- Elastic stop between piston and end cap in a 50 mm air cylinder, one at each end of the stroke: 3,000 a year.
- Sits in a groove 27.5 in diameter and 2.5 wide, between a flat face and a 29 mm hub that it must be pushed over by hand.
- The facing part is flat outside a 30.6 mm opening, but for two 3 mm spanner holes on a 36 mm circle where that part is the piston.
- Stops 8 kg from 500 mm/s while air pushes with up to 1,963 N. Metal meets metal after 1.3 mm of squeeze.
- From rest against the stop, the piston must start an 825 N load at 6 bar. Air arrives around the outside of the ring.
- Grease, -10 to 60 °C. Assemblers will not look which way round it goes.

The ring has 2.7 J to absorb at full air pressure, 1 J from the moving load and 1.7 J from the air that pushes on during the stop, and must stretch 5% to pass the hub. Moulded TPU does both, and 3,000 a year keeps a small mould in use.

It fills the groove: 27.5 inside, 2.5 thick. At 42 mm outside I estimate 7 kN/mm, so it stops the load in about 0.9 mm at full air pressure, within the 1.3 allowed. That stiffness needs a test.

A plain ring would seal off the middle of the piston. Air would then act only outside 42 mm, on 578 mm², and start with 347 N at 6 bar. Three radial grooves, 2 wide and 0.5 deep, let it through to the whole piston. Both faces have them, so either may lie outward, and they are staggered by 60° so that no two lie over each other and thin the ring.

CAD program (CadQuery, mm):

```python
"""Bumper."""

import cadquery as cq

BUMPER_OD, BUMPER_ID, BUMPER_T = 42, 27.5, 2.5
VENT_W, VENT_DEPTH, VENT_COUNT = 2, 0.5, 3  # air grooves on each face

bumper = cq.Workplane("XY").circle(BUMPER_OD / 2).circle(BUMPER_ID / 2).extrude(BUMPER_T)
for z, start in ((0, 180 / VENT_COUNT), (BUMPER_T - VENT_DEPTH, 0)):  # on both faces, so either may lie outward; staggered, so no two thin the ring in one place
    vents = (
        cq.Workplane("XY", origin=(0, 0, z))
        .polarArray((BUMPER_OD + BUMPER_ID) / 4, start, 360, VENT_COUNT)
        .rect(BUMPER_OD - BUMPER_ID, VENT_W)
        .extrude(VENT_DEPTH)
    )
    bumper = bumper.cut(vents)

result = bumper
```
